- This pin hinges a plastic calf link inside the channel of an aluminium strut, on a chair worn on the legs.
- Strut: 25 mm over its outer faces, 20 mm between its walls, with a 4 mm hole through both.
- Calf link: a hub 19.6 mm wide with a 4.2 mm bore, forked by a 13 mm gap in its middle. It swings through 78° as the wearer sits and rises.
- Load: about 100 N across the pin, from a return spring.
- Room: a slider runs along both outer faces of the strut, and its edge passes 5 mm from the pin's axis.
- The pin has to be removable from outside to change the link.
- Exposed to sweat and floor dust.
- Yearly need: 4,000.

Strength hardly matters here: 100 N over two 12.3 mm² sections is 4 MPa. Corrosion and cheap turning decide the material, so it is 303 stainless, turned from bar in one holding.

The shank is 3.96 mm, an easy fit in the 4 mm holes. What needs care is the outside of the strut. The slider's edge comes within 5 mm of the axis, so the head is 7 mm across and the far end takes a 3.2 mm E-clip, also 7 mm across. Both stay 1.5 mm clear of the slider.

The groove begins 25.2 mm from under the head, 0.2 mm beyond the strut's far face, so the clip goes on without force and the walls are not squeezed on to the link. The tail runs 1.5 mm past the groove to back up the clip, and its end is chamfered for entry.

The model, in CadQuery:

```python
"""Link pin."""

import cadquery as cq

CALF_PIN_D = 4
PIN_PLAY = 0.04
CALF_CLIP = (3.2, 7, 0.6)
CALF_HEAD = (7, 1.2)
PIN_TAIL = 1.5
STRUT_W = 25


def clevis_profile(d, grip, head, clip):
    """Half the section of a headed pin with a groove for an E-clip: radius, and length from under the head."""
    r, groove = (d - PIN_PLAY) / 2, (grip + 0.2, grip + 0.25 + clip[2])
    end = groove[1] + PIN_TAIL
    return [(0, -head[1]), (head[0] / 2, -head[1]), (head[0] / 2, 0), (r, 0), (r, groove[0]), (clip[0] / 2, groove[0]), (clip[0] / 2, groove[1]),
            (r, groove[1]), (r, end - 0.4), (r - 0.4, end), (0, end)]


LINK_PIN = clevis_profile(CALF_PIN_D, STRUT_W, CALF_HEAD, CALF_CLIP)

result = cq.Workplane("XZ").polyline(LINK_PIN).close().revolve(360, (0, 0), (0, 1))
```
